Over the electronics of a multirotor we need a bridge that holds two things out of the propellers' way: the arming button and the camera's flat ribbon.

Datum: the frame plate's top face, on the craft's centre line, y = 0 in the bridge's own plane.
- The plate has M3 threads at x = ±51.25, y = ±11. Screws go in from above.
- A deck 88 mm wide lies between z = 42 and 45. Above it, boards leave a gap from 15 mm ahead of y = 0 to 10 mm behind.
- A button 18 mm wide and 12 mm high at x = -12, and a ribbon pad 14 mm wide at x = 10, are glued on from below, with their upper faces between z = 95 and 105.

A firm press on the button is 20 N, along y. The whole must stay below z = 110. One per craft, 100 a year, used outdoors in dry weather.

A bent strip does this with one piece and no tooling: 2 mm aluminium 5052, cut on the laser and bent six times. This alloy takes the tight bends, 2 mm inside.

The strip is 12 mm wide and fits the gap between the boards. It rises from 122 mm wide at the knees to a 56 mm top bar at z = 101, whose flat underside takes button and pad side by side. Its slanting sides pass the deck with 2.9 mm to spare.

Each foot turns inward and ends in a tee, 32 mm long. The screws stand beside the strip, so a driver comes straight down on them, and their 22 mm spacing resists rocking. A 20 N press about 93 mm up gives each side 930 N mm; on a 2 × 12 mm section that is about 20 MPa. Twisting at the foot's bend gives about 3 × 930 / 48 = 58 MPa, still below yield.

A row of 4.5 mm square holes runs along the sides and top.

The part in CadQuery (millimetres):

```python
"""Hoop."""

import cadquery as cq

SIDES = (1, -1)
M3_CLEAR = 3.4
SHEET_T, BEND_R = 2, 2
HOOP_W = 12
HOOP_H = 101
HOOP_TOP_HALF = 28
HOOP_HALF = 61
HOOP_KNEE = 13
HOOP_FOOT = 46
HOOP_SQUARE, HOOP_PITCH, HOOP_SIDE_HOLES, HOOP_TOP_HOLES = 4.5, 12, 7, 3
HOOP_TAB, HOOP_SCREW_Y = (10.5, 32), 11  # each foot is a tee, whose screws stand beside the strip and are driven from above
HOOP_SCREW_X = HOOP_FOOT + HOOP_TAB[0] / 2
HOOP_CORNERS = [(HOOP_TOP_HALF, HOOP_H), (HOOP_HALF, HOOP_KNEE), (HOOP_HALF, 0)]

# a closed band, opened between the feet
hoop = (
    cq.Workplane("XZ")
    .polyline([(-x, z) for x, z in HOOP_CORNERS[::-1]] + HOOP_CORNERS)
    .close()
    .extrude(HOOP_W / 2, both=True)
    .edges("|Y")
    .fillet(BEND_R + SHEET_T)
    .faces("|Y")
    .shell(-SHEET_T)
    .cut(cq.Workplane("XY").box(2 * HOOP_FOOT, HOOP_W, SHEET_T, centered=(True, True, False)))
)

(x0, z0), (x1, z1) = HOOP_CORNERS[:2]
flats = [(cq.Plane((0, 0, HOOP_H), (1, 0, 0), (0, 0, 1)), HOOP_TOP_HOLES)]
flats += [
    (cq.Plane((s * (x0 + x1) / 2, 0, (z0 + z1) / 2), (s * (x1 - x0), 0, z1 - z0), (s * (z0 - z1), 0, x1 - x0)), HOOP_SIDE_HOLES)
    for s in SIDES
]
for plane, count in flats:
    squares = (
        cq.Workplane(plane)
        .rarray(HOOP_PITCH, 1, count, 1)
        .rect(HOOP_SQUARE, HOOP_SQUARE)
        .extrude(-SHEET_T - 0.5)
        .edges(cq.selectors.ParallelDirSelector(plane.zDir))
        .fillet(0.5)
    )
    hoop = hoop.cut(squares)

tabs = (
    cq.Workplane("XY")
    .pushPoints([(s * HOOP_SCREW_X, 0) for s in SIDES])
    .rect(*HOOP_TAB)
    .extrude(SHEET_T)
    .edges("|Z")
    .fillet(3)
)
screws = (
    cq.Workplane("XY")
    .rarray(2 * HOOP_SCREW_X, 2 * HOOP_SCREW_Y, 2, 2)
    .circle(M3_CLEAR / 2)
    .extrude(SHEET_T)
)

result = hoop.union(tabs.cut(screws))
```
